- Visible cover between a sconce's arm and the tray above it. It hides a clamped stack and supports nothing.
- Datum: the top face of the arm's collar, 16.5 mm across. The cover's floor is clamped there, under a spacer 16 mm across.
- A stem 12 mm across passes up the axis.
- The tray's underside is 30.5 mm above the datum. A washer 37 mm across fills the last 3 mm below it.
- The clamp must reach the tray only through spacer and washer.
- Screws in the tray's underside, 46 mm from the axis, are turned from below. Stay within 40 mm of the axis.
- Damp air; aged-brass look to match the lamp; 20,000 a year.

A cover that carries nothing can be thin, so this is 0.6 mm DC01, drawn in stages, trimmed and pierced. The wall runs from floor to mouth in a soft double curve and never narrows, so the punch can leave it.

The mouth is 70 mm across. It hides the 37 mm washer well and leaves the screws free for a driver. The floor is flat for about 24 mm, wider than the collar and the spacer that pinch it, so the clamp never bears on a curve. Its 12.2 mm hole centres it on the stem.

The height matters most. The bell is 29.75 mm high and the tray lies at 30.5 mm, so a gap of 0.75 mm remains. A gap of 0.15 mm would be too little: a stock washer of this size may be 0.3 mm thinner than its 3 mm, and the rim would then stand 0.15 mm too high and meet the tray. The gap of 0.75 mm covers 0.3 mm for the washer, 0.2 mm for the trimmed rim and 0.1 mm for the spacer, with 0.15 mm left. If the rim touched first, the thin wall would take part of the nut's force, and the tray would sit on a rim of uncertain height. From the room the gap reads as a thin shadow under the tray.

Brass plating, darkening and lacquer go on before assembly.

CAD program (FreeCAD, mm):

```python
"""Bell."""

import math

import FreeCAD as App
import Part
from FreeCAD import Vector

BELL_T = 0.6
BELL_R = 35
BELL_H = 30.5
BELL_GAP = 0.75  # the bell is a cover, and its rim stays clear of the tray even with a thin washer
BELL_PROFILE = [(0, 0), (13.5, 0, 2.5), (18, 9, 25), (25, 16.5, 5), (31.5, 19, 6), (BELL_R, 26, 12), (BELL_R, BELL_H - BELL_GAP)]
STEM_HOLE = 12.2


def outline(profile, inset=0):
    """A solid of revolution from the rounded profile up to the rim's height, with the profile moved inward by inset."""
    points = [Vector(row[0], 0, row[1]) for row in profile]
    rim = points[-1]
    bottom = Vector(0, 0, points[0].z + inset)
    edges = []
    last = bottom
    for before, corner, after, row in zip(points, points[1:], points[2:], profile[1:]):
        radius = row[2]
        u = (corner - before).normalize()
        v = (after - corner).normalize()
        turn = math.copysign(1, v.cross(u).y)
        reach = radius * math.tan(u.getAngle(v) / 2)

        # inward normals at the start, middle and end of the arc
        n_start = Vector(-u.z, 0, u.x)
        n_end = Vector(-v.z, 0, v.x)
        n_mid = (n_start + n_end).normalize()

        center = corner - u * reach + n_start * (turn * radius)
        start = center + n_start * (inset - turn * radius)
        mid = center + n_mid * (inset - turn * radius)
        end = center + n_end * (inset - turn * radius)
        edges.append(Part.LineSegment(last, start).toShape())
        edges.append(Part.Arc(start, mid, end).toShape())
        last = end
    top = Part.makePolygon([last, Vector(rim.x - inset, 0, rim.z), Vector(0, 0, rim.z), bottom])
    face = Part.Face(Part.Wire(edges + top.Edges))
    return face.revolve(Vector(0, 0, 0), Vector(0, 0, 1), 360)


def shell(profile, thickness):
    """A round shell of even thickness."""
    return outline(profile).cut(outline(profile, thickness))


pierced = True

bell = shell(BELL_PROFILE, BELL_T)
if pierced:
    bell = bell.cut(Part.makeCylinder(STEM_HOLE / 2, 2 * BELL_H, Vector(0, 0, -BELL_H)))

result = bell
Part.show(result)
```
